Design the carrier for the control electronics of a warehouse robot, about 1.2 kg in all. It rests on four M4 pillars at x ±106, y ±96 from its centre, and must lift out upward through a hatch of 250 × 218 mm, loaded with its units. Its underside cannot be reached once it is in place.

On top go a power board centred at (48, -58) with M3 holes on 86 × 62 mm, and a second board at (-50, -58) with M3 holes on 74 × 62 mm. A computer sits at (33, 48) with M4 holes on 124 × 56 mm, and a mounting rail at (-77, 33) with M4 holes 50 mm apart in x. A 60 mm fan at (0, -72) blows up from 55 mm below. The air is dry, and 1,000 trays are needed a year.

The hatch sets the size: 240 × 210 mm leaves 5 mm at each side and 4 mm at each end for lifting.

At 1.2 kg the load is small, so the tray only has to stay flat and light in the hand. It is 2 mm 5052 aluminium, laser-cut and bent, with both 210 mm edges turned down to 13 mm overall. The edges point down so that the top stays clear for boards and leads. Indoors the bare metal needs no coating.

Nobody can hold a nut from below, so the unit holes are sized for self-clinching hardware: 4.2 mm for the boards' M3 standoffs and 5.4 mm for the M4 nuts of computer and rail. The four pillar holes are 5.5 mm for M4 screws, which lets them take up the pillars' tolerance.

A window of 50 × 40 mm under each board lets the fan's air reach its underside.

CAD program (CadQuery, mm):

```python
"""Electronics tray, drawn where it sits in the robot: its centre, from which the brief measures, lies at x 0, y 50, and the underside of its sheet at z 156."""

import cadquery as cq

CLEAR = {3: 3.4, 4: 4.5, 5: 5.5, 6: 6.6}
CLINCH_HOLE = {3: 4.2, 4: 5.4, 5: 6.4}
PLATE_T = 5
PLATE_Z = 81
PLATE_TOP = PLATE_Z + PLATE_T
TRAY_Z, TRAY_T, TRAY_SIZE, TRAY_Y = PLATE_TOP + 70, 2, (240, 210), 50
TRAY_POSTS = [(side * x, y) for x, y in ((106, -46), (106, 146)) for side in (1, -1)]
COMPUTER = ((33, 98), (110, 90, 48), [(x, y) for x in (-62, 62) for y in (-28, 28)])
CONTROLLER_AT = (-77, 83)
DIN_HOLES = [(-25, 0), (25, 0)]
POWER_BOARD = ((48, -8), (96, 72), (86, 62))  # place, size, hole pitch
MOTION_BOARD = ((-50, -8), (84, 72), (74, 62))


def grid(pitch, at=(0, 0)):
    return [(at[0] + i * pitch[0] / 2, at[1] + j * pitch[1] / 2) for i in (1, -1) for j in (1, -1)]


def screws_of(unit):
    return [(unit[0][0] + x, unit[0][1] + y) for x, y in unit[2]]


DIN_SCREWS = [(CONTROLLER_AT[0] + x, CONTROLLER_AT[1] + y) for x, y in DIN_HOLES]
BOARD_SCREWS = [hole for at, _, pitch in (POWER_BOARD, MOTION_BOARD) for hole in grid(pitch, at)]

top = TRAY_Z + TRAY_T
flange = 13

# Sheet bent down along both sides, with an inside radius of one thickness
inside = (
    cq.Workplane("XY", origin=(0, TRAY_Y, top - flange))
    .box(TRAY_SIZE[0] - 2 * TRAY_T, TRAY_SIZE[1], flange - TRAY_T, centered=(True, True, False))
    .edges("|Y and >Z")
    .fillet(TRAY_T)
)
tray = (
    cq.Workplane("XY", origin=(0, TRAY_Y, top - flange))
    .box(TRAY_SIZE[0], TRAY_SIZE[1], flange, centered=(True, True, False))
    .edges("|Y and >Z")
    .fillet(2 * TRAY_T)
    .cut(inside)
)

# Windows under the boards
windows = (
    cq.Workplane("XY", origin=(0, 0, TRAY_Z))
    .pushPoints([POWER_BOARD[0], MOTION_BOARD[0]])
    .box(50, 40, TRAY_T, centered=(True, True, False))
    .edges("|Z")
    .fillet(8)
)
tray = tray.cut(windows)

# Screw and clinch holes
result = (
    tray.copyWorkplane(cq.Workplane("XY", origin=(0, 0, top)))
    .pushPoints(TRAY_POSTS)
    .hole(CLEAR[5])
    .pushPoints(BOARD_SCREWS)
    .hole(CLINCH_HOLE[3])
    .pushPoints(screws_of(COMPUTER) + DIN_SCREWS)
    .hole(CLINCH_HOLE[4])
)
```
